This piece lifts the left guide rail of a robot's floor track off its beam and gives it a true seat. Two in line carry one 3,000 mm rail, the second one turned end for end, so 3,000 a year.

Take the beam's top as zero height and the rail's near end as zero length. The rail is 28 wide and its foot must lie 21 high. Its M8 screws stand 80 apart, the first at 20. Each screw reaches 11 below the rail's foot.

Beside the pad, a deck panel ends 23 from the rail's middle on one side, and a beam cover begins 17 from it on the other.

Guide blocks press down with up to 3 kN each and can pull up with about 1 kN. The opposite rail sets this one's line, so no side stop is wanted. The beam is a welded structure and won't be straight.

Since the beam isn't straight, the rail's seat has to be cut after all welding is done. The pad is therefore plain S235 flat bar, 30 × 25 mm, sawn to 1,500 mm and welded on. Its top is then milled from 25 down to 21 mm, which leaves 4 mm to take out the bed's distortion.

The 30 mm width carries the whole 28 mm rail and fits between deck and cover. With no side stop needed, the top is milled flat right across.

Nineteen M8 threads follow in the same set-up, at 20 mm and then every 80. The last stands 40 mm from the inner end, so the turned second pad carries on at the same pitch.

The threads are 15 mm deep, which takes the screws' 11 mm, and the drill stops at about 19 mm, inside the pad. The beam's wall stays closed.

The model, in CadQuery:

```python
"""Plain pad, in the coordinates of the floor: the beam's top is at z = 100, the rail's near end at y = -855 and its middle at x = -214."""

from math import radians, tan
import cadquery as cq

PITCH = {8: 1.25}
DRILL_POINT = 140
TRACK_Y = (-855, 2145)
SLEEPER = (120, 20)
BEAM = (200, 80, 6)
PAD_X, PAD = (-229, -199), 21  # flat bar on the beam: thickness as milled
RAIL_X = 214
RAIL_PITCH = 80

BEAM_TOP, TRACK_LONG = SLEEPER[1] + BEAM[1], TRACK_Y[1] - TRACK_Y[0]
RAIL_FOOT = BEAM_TOP + PAD
RAIL_SCREWS = range(TRACK_Y[0] + TRACK_LONG % RAIL_PITCH // 2, TRACK_Y[1], RAIL_PITCH)
TRACK_MIDDLE = sum(TRACK_Y) / 2
NEAR_HALF = (TRACK_Y[0], TRACK_MIDDLE)


def tapped_hole(d, depth):
    """The cutter of a tapped hole, from z = 0 down: the thread, the drill's full diameter and its point."""
    drill, deep = round(d - PITCH[d] + 0.01, 1), depth + 2.5 * PITCH[d]
    point = drill / 2 / tan(radians(DRILL_POINT / 2))
    return (
        cq.Workplane("XZ")
        .polyline([(0, 0), (d / 2, 0), (d / 2, -depth), (drill / 2, -depth), (drill / 2, -deep), (0, -deep - point)])
        .close()
        .revolve(360, (0, 0), (0, 1))
        .val()
    )


span = NEAR_HALF

bar = cq.Workplane("XY", origin=(PAD_X[0], span[0], BEAM_TOP)).box(
    PAD_X[1] - PAD_X[0], span[1] - span[0], PAD, centered=False
)

rail_screw = tapped_hole(8, 15)
rail_screws = (
    cq.Workplane("XY", origin=(0, 0, RAIL_FOOT))
    .pushPoints([(-RAIL_X, y) for y in RAIL_SCREWS if span[0] < y < span[1]])
    .eachpoint(lambda place: rail_screw.moved(place), useLocalCoordinates=True)
)

result = bar.cut(rail_screws)
```
